Up in the nose of an underwater vehicle rated for 300 m, lift is wanted behind the front bulkhead, in the top 60 mm under the deck. Measured back from the bulkhead's rear face and out from the centreline, side plates stand at ±232, with bolt heads on them that reach in to ±224.4, and the next float begins 156 back; camera and status cables drop down to 41 back within ±75, and lamp cables at ±151 to 15 back. The bulkhead offers two M6 threads at ±192, 32 mm below the deck's underside, and 12 sets are built a year.

Lift at 30 bar calls for rigid closed-cell PVC foam. At 250 kg/m³ it gives 0.775 kg a litre in sea water. The piece has one outline through its whole 60 mm, so it is routed from board.

It reaches 224 mm to each side, 0.4 mm short of the bolt heads, and ends 3 mm short of the next float. The front edge steps back to let the cables fall: 47 mm within ±112 for the camera, and 21 mm out to ±165 for the lamps. The outer shoulders still bear on the bulkhead, where the screws are.

About 3.2 litres remain, which lift 2.5 kg or 25 N. Two M6 × 150 screws hold them from behind, over large washers. Their seats are cut 135.4 mm from the bulkhead, so that this standard length reaches the thread. The 7 mm holes are drilled from both ends in a jig, since a long drill would wander in foam.

CAD program (FreeCAD, mm):

```python
"""Nose float. Slides forward under the nose's top cover, and is screwed to the front bulkhead.
Drawn where it sits in the vehicle, with y aft and z up: the bulkhead's rear face lies at y = -513, the deck's underside at z = 277."""

import FreeCAD as App
import Part
from FreeCAD import Vector

Z_DECK = 292
PLATE = 15
Z_CEILING = Z_DECK - PLATE
BULKHEAD_Y = {-1: -520.5, 1: 517.5}
SLAB_T = 60
SLAB_X = 224
SLAB_Y = {-1: (-357, -380, -139, -294), 1: (507, 385, 189, 263)}  # the floats under the deck, fore (-1) and aft (1); only the fore one's front end, -357, is used here
NOSE_FLOAT, NOSE_FLOAT_SCREW, NOSE_FLOAT_GRIP = [(112, -466, 10), (112, -492), (165, -492, 10)], (192, 245), 135.4


def both_sides(points):
    """A half outline, given from bottom to top, with its mirror image."""
    return [*points, *[(-p[0], *p[1:]) for p in reversed(points)]]


def prism(points, start, stop):
    """An upright prism on a polygon; a third number rounds that corner."""
    corners = [Vector(p[0], p[1], start) for p in points]
    solid = Part.Face(Part.makePolygon(corners + corners[:1])).extrude(Vector(0, 0, stop - start))
    for x, y, r in (p for p in points if len(p) == 3):
        middle = Vector(x, y, (start + stop) / 2)
        solid = solid.makeFillet(r, [e for e in solid.Edges if e.CenterOfMass.distanceToPoint(middle) < 0.01])
    return solid


BELLY_FRONT = BULKHEAD_Y[-1] + PLATE / 2

seat, rear, (x, z) = BELLY_FRONT + NOSE_FLOAT_GRIP, SLAB_Y[-1][0] - 3, NOSE_FLOAT_SCREW
slab = prism(both_sides([*NOSE_FLOAT, (NOSE_FLOAT[-1][0], BELLY_FRONT), (SLAB_X, BELLY_FRONT), (SLAB_X, seat), (x - 16, seat, 10), (x - 30, rear)]), Z_CEILING - SLAB_T, Z_CEILING)

# bulkhead screws
for side in (-1, 1):
    slab = slab.cut(Part.makeCylinder(7 / 2, NOSE_FLOAT_GRIP + 2, Vector(side * x, BELLY_FRONT - 1, z), Vector(0, 1, 0)))

result = slab
Part.show(result)
```
